Half of a toy robot's hand weapon, on the side away from the body. Datum: where the grip enters the fist, on the seam; the barrel points forward.

- The fist's slot is 12.3 mm wide and 4.7 deep on this side. A 4.4 mm boss crosses it 19.8 mm down and 1 mm forward.
- A translucent tip, 8.4 mm across with a 10.4 by 1.4 mm flange, lies on the seam 21 mm up and sticks out in front to 46 mm. A 5 mm lamp stands inside it, with a 5.8 by 1 mm collar behind the flange.
- Two 0.8 mm leads enter the grip from behind, 12 mm down.
- The other half has sockets 4.6 mm across and 1 deep, 23 mm forward and 17 up, and 18.4 back and 23.6 up. A 2.2 x 6.5 mm tapping screw comes through each and reaches 3.9 mm past the seam.
- A child may lift the robot by the tip: 10 N, half of it on this half.
- Must look detailed from outside.
- 100,000 a year.

The grip has to stay in a plain slot, so it is pinned by shape: a tongue 26 mm long, with a 4.7 mm eye that the fist's boss passes through.

Lifting by the tip bends the grip with 5 N x 46 mm = 230 N mm on this half. Its channel section, 12 mm wide and 4.6 deep with 1.6 mm sides, sees about 3 MPa in ABS.

The nose, bored 8.6 mm, stops the tip's flange in front. Behind the flange the body is open as far as a rib, and the lamp's collar fills that space but for about 0.4 mm of play. So tip and lamp are trapped between the halves and need no glue. Leads enter through a half-round notch in the seam.

This half carries the two bosses that the screws bite into. They stand 1 mm past the seam and locate the other half, and the screws stay on the hidden side.

Sights, butt, handle, pads and the round drum are all raised along the mould's opening, so the detail costs no side movements.

The part in FreeCAD (millimetres):

```python
"""Blaster outer, lying on its side: forward is -X, up is +Y, and the outside faces -Z."""

import FreeCAD as App
import Part
from FreeCAD import Vector
from math import atan2, cos, degrees, hypot, radians, sin, tan

WALL = 1.6
DRAFT = 1.0
PIN_DRAFT = 0.6  # bosses, ribs and bores
GAP = 0.1  # between moulded pieces that are trapped or glued
SMALL = dict(length=6.5, pilot=1.7, boss=4.4)  # tapping screw 2.2 x 6.5
SPIGOT = 1.0  # a screw boss enters its mate by this much, and so locates the halves
ORIGIN, Y_AXIS, Z_AXIS = Vector(0, 0, 0), Vector(0, 1, 0), Vector(0, 0, 1)


def polar(r, angle, centre=(0, 0)):
    return centre[0] + r * cos(radians(angle)), centre[1] + r * sin(radians(angle))


def turned(point, angle, centre=(0, 0)):
    return polar(hypot(*point[:2]), degrees(atan2(point[1], point[0])) + angle, centre)


def rect(x0, x1, y0, y1, r=0):
    return [(x0, y0, r), (x1, y0, r), (x1, y1, r), (x0, y1, r)]


def strip(a, b, width, r=0):
    nx, ny = polar(width / 2, degrees(atan2(b[1] - a[1], b[0] - a[0])) + 90)
    return [(a[0] - nx, a[1] - ny, r), (b[0] - nx, b[1] - ny, r), (b[0] + nx, b[1] + ny, r), (a[0] + nx, a[1] + ny, r)]


def outline(corners, z=0, inset=0):
    """The edges of a closed line through corners (x, y) or (x, y, radius), moved inward by inset."""
    points = [Vector(p[0], p[1], z) for p in corners]
    ring = list(zip(points[-1:] + points[:-1], points, points[1:] + points[:1]))
    way = 1 if sum(p.x * q.y - q.x * p.y for _, p, q in ring) > 0 else -1
    runs = []
    for (before, here, after), corner in zip(ring, corners):
        u, v = (here - before).normalize(), (after - here).normalize()
        bend = way * atan2(u.cross(v).z, u.dot(v))
        inward = Vector(-u.y - v.y, u.x + v.x, 0).normalize() * way
        tip = here + inward * (inset / cos(bend / 2))
        if len(corner) > 2 and corner[2]:
            r = corner[2] - (inset if bend > 0 else -inset)
            r = max(r, 0.15)
            leg, rise = r * tan(abs(bend) / 2), r * (1 / cos(bend / 2) - 1)
            runs.append([tip - u * leg, tip + inward * (rise if bend > 0 else -rise), tip + v * leg])
        else:
            runs.append([tip])
    edges = []
    for run, following in zip(runs, runs[1:] + runs[:1]):
        if len(run) > 1:
            edges.append(Part.Arc(*run).toShape())
        edges.append(Part.LineSegment(run[-1], following[0]).toShape())
    return edges


def profile(corners):
    return Part.Face(Part.Wire(outline(corners)))


def lofted(*levels):
    """A solid ruled from outline to outline, with true planes and cones where it has them."""
    faces = [Part.Face(Part.Wire(levels[0])), Part.Face(Part.Wire(levels[-1]))]
    for low, high in zip(levels, levels[1:]):
        for a, b in zip(low, high):
            if isinstance(a.Curve, Part.Line):
                p, q = [v.Point for v in a.Vertexes]
                s, r = [v.Point for v in b.Vertexes]
                faces.append(Part.Face(Part.makePolygon([p, q, r, s, p])))
            else:
                faces += Part.makeLoft([Part.Wire([a]), Part.Wire([b])], False, True).Faces
    return Part.makeSolid(Part.makeShell(faces))


def slab(corners, z0, z1, draft=DRAFT, inset=0, bevel=0):
    """The outline at z0, drawn to z1 with draft; bevel chamfers the far end."""
    edge = z1 - bevel * (1 if z1 > z0 else -1)
    lean = inset + abs(edge - z0) * tan(radians(draft))
    levels = [(z0, inset), (edge, lean)] + [(z1, lean + bevel)] * bool(bevel)
    return lofted(*[outline(corners, *level) for level in levels])


def rib(a, b, z0, z1, width=1.1):
    """A rib from a to b, that wide at its free edge z0 and thicker toward its root z1."""
    return slab(strip(a, b, width), z0, z1, -PIN_DRAFT)


def post(at, d, z0, z1, draft=PIN_DRAFT):
    """A round boss or core pin, d across at z0; it narrows toward z1, or widens if draft is negative."""
    high = z1 - z0
    if draft:
        pin = Part.makeCone(d / 2, d / 2 - high * tan(radians(draft)), high)
    else:
        pin = Part.makeCylinder(d / 2, high)
    return pin.rotated(ORIGIN, Z_AXIS, -90).translated(Vector(at[0], at[1], z0))


def lathe(corners):
    """The profile of corners (r, z) or (r, z, radius), revolved about Z."""
    face = profile(corners).rotated(ORIGIN, Vector(1, 0, 0), 90)
    return Part.makeSolid(face.revolve(ORIGIN, Z_AXIS, 360).Shells[0])


def lying(corners, start, angle):
    """A turned shape whose axis lies in the seam, from start in that direction."""
    turn = App.Rotation(Z_AXIS, angle) * App.Rotation(Y_AXIS, 90)
    return lathe(corners).transformed(App.Placement(Vector(start[0], start[1], 0), turn).toMatrix())


def ball(centre, r):
    return Part.makeSphere(r).rotated(ORIGIN, Y_AXIS, 90).translated(Vector(*centre))


def tie(at, way, width, z0, z1=70):
    """Joins a boss to the wall that lies in that direction, so that no slit is left between them."""
    return slab(strip(at, polar(9, way, at), width), z0, z1, -PIN_DRAFT)


def bore(at, d, z0, z1):
    """A running hole, d across at z0 and widening toward z1."""
    return post(at, d, z0, z1, -0.55)


FOREARM_SCREWS = [(-14, -59), (-41, -76)]  # from the inner side
BLASTER_AT, BLASTER_TILT = (-54.8, -61.8), 47  # where the blaster's grip enters the right fist, and its barrel below level
GRIP = 6
GRIP_DEPTH = 4.6
GRIP_LENGTH = 26
GRIP_LEADS = -12
GRIP_EYE = turned((FOREARM_SCREWS[1][0] - BLASTER_AT[0], FOREARM_SCREWS[1][1] - BLASTER_AT[1]), -BLASTER_TILT)
GRIP_EYE_D = SMALL["boss"] + 0.3
GRIP_OUTLINE = [(-GRIP, -GRIP_LENGTH, 4), (GRIP, -GRIP_LENGTH, 4), (GRIP, 4), (-GRIP, 4)]
BARREL_Y, NOSE = 21, -35
BLASTER_BODY = [(NOSE, 13.5, 1), (-11, 12), (-8, 9), (24, 9, 2), (25.6, 21), (24, 30, 1.5), (-14, 29.5), (-16, 28.4), (NOSE, 28.4, 1)]
BLASTER_HALF = 8.2
BLASTER_SCREWS = [(-23, 17), (18.4, 23.6)]
MUZZLE_D = 8.4

half = slab(BLASTER_BODY, 0, BLASTER_HALF, bevel=1)
half = half.multiFuse([slab(rect(-10, 15, 2.6, 11), 0, 7, bevel=0.8), slab(GRIP_OUTLINE, 0, GRIP_DEPTH)])
half = half.multiFuse([slab(rect(23.6, 31.6, 11, 25), 0, 5.6), slab(rect(31, 32.6, 9, 27), 0, 8, 0.6)])  # butt

# sights
front_sight = lathe([(0, 0), (2.9, 0), (2.8, 5.6, 0.6), (0, 5.6)])
front_sight = front_sight.rotated(ORIGIN, Z_AXIS, -90).translated(Vector(-29, 30.2, 0))
half = half.multiFuse([slab([(12.5, 28), (23.4, 28), (21, 35.5, 1), (14.5, 35.5, 1)], 0, 6.9, bevel=1.2), front_sight])

half = half.fuse(slab([(-16, 28), (-11.5, 28), (-8, 33.4), (10, 32.4), (13.8, 29), (14.4, 34.8), (-9.5, 36.2, 2)], 0, 2.2))  # carrying handle

magazine = [(0, 0), (5.4, 0.2, 2)]
for y in (8.6, 11.6, 14.6):
    magazine += [(5.4, y - 1.2), (6.3, y - 0.6), (6.3, y + 0.6), (5.4, y + 1.2)]
magazine += [(5.8, 17), (5.8, 26), (0, 26.2)]
collar = [(0, 0), (7, 0.1), (6.8, 3, 0.6), (0, 3.2)]
above_seam = Part.makeBox(40, 40, 10, Vector(-40, 0, 0))
half = half.multiFuse([
    lying(magazine, (NOSE + 1.5, 11.4), 0).common(above_seam),
    lying(collar, (NOSE + 0.5, BARREL_Y), 180).common(above_seam),
])

half = half.multiFuse([
    post((-11, 21), 14, 6, BLASTER_HALF + 0.9, 10),
    ball((-11, 21, 4.6), 7.4).common(post((-11, 21), 16, BLASTER_HALF, 15, 0)),
])

pads = [
    rect(-3, 12, 12.6, 18.2, 2.6),
    rect(-3, 3, 24, 26.6, 1.2),
    rect(5, 14, 24, 26.6, 1.2),
    [(14.6, 11), (22.6, 11), (22.6, 15), (18, 15), (16.4, 19), (14.6, 19)],
]
half = half.multiFuse(
    [slab(pad, BLASTER_HALF - 0.5, BLASTER_HALF + 0.6, 10) for pad in pads]
    + [post(p, 2.8, BLASTER_HALF, BLASTER_HALF + 1.3, 10) for p in ((0, 15.4), (9, 15.4))]
    + [post((-30.4, 16.8), 3.8, 7, BLASTER_HALF + 1, 10)]
).removeSplitter()

room = [
    slab(BLASTER_BODY, 0, BLASTER_HALF - WALL, inset=WALL),
    slab(rect(-8.4, 13.4, 4.2, 12), 0, 5.4),
    slab(rect(WALL - GRIP, GRIP - WALL, GRIP_EYE[1] + GRIP_EYE_D / 2 + WALL, 5), 0, GRIP_DEPTH - 1.5),
    slab(rect(22, 30, 12.6, 23.4), 0, 4),
    slab([(14.4, 27), (21.8, 27), (19.8, 33.9), (15.8, 33.9)], 0, 5.1),
    slab(rect(NOSE + 3.5, -7, 8.4, 16, 1), 0, 3.2),
    ball((-11, 21, 4.6), 5.7).common(post((-11, 21), 13, 6.2, 15, 0)),
]
holder = [rib((NOSE + 4.8, 5), (NOSE + 4.8, 29), -1, 12), tie(BLASTER_SCREWS[0], -90, 4, 0)]  # the rib holds the lamp
pilot_bosses = [post(p, SMALL["boss"], -SPIGOT, 70, -PIN_DRAFT) for p in BLASTER_SCREWS]
half = half.cut(room[0].multiFuse(room[1:]).removeSplitter().cut(holder + pilot_bosses))

muzzle = [
    (0, -4), (MUZZLE_D / 2 + GAP, -4), (MUZZLE_D / 2 + GAP, 1.35), (MUZZLE_D / 2 + 1.2, 1.4), (MUZZLE_D / 2 + 1.2, 3),
    (3, 3.05), (3, 4.1), (1.9, 4.15), (1.9, 7), (0, 7),
]
half = half.cut(lying(muzzle, (NOSE, BARREL_Y), 0))
half = half.cut(slab(rect(-32, -19.6, 21.4, 25.6, 0.6), BLASTER_HALF - 0.5, BLASTER_HALF + 1, -5))  # side window
half = half.cut(bore(GRIP_EYE, GRIP_EYE_D, -0.1, GRIP_DEPTH + 1))
half = half.cut(lying(rect(0, 1.6, 0, 5), (GRIP - 3, GRIP_LEADS), 0))

# The spigot on each pilot boss, and its hole
half = half.multiFuse([post(p, SMALL["boss"], -SPIGOT, 0.5, 0) for p in BLASTER_SCREWS])
half = half.cut([post(p, SMALL["pilot"] + 0.06, -SPIGOT, SMALL["length"] - SPIGOT, 0.55) for p in BLASTER_SCREWS])

result = half.removeSplitter().mirror(ORIGIN, Z_AXIS)
Part.show(result)
```
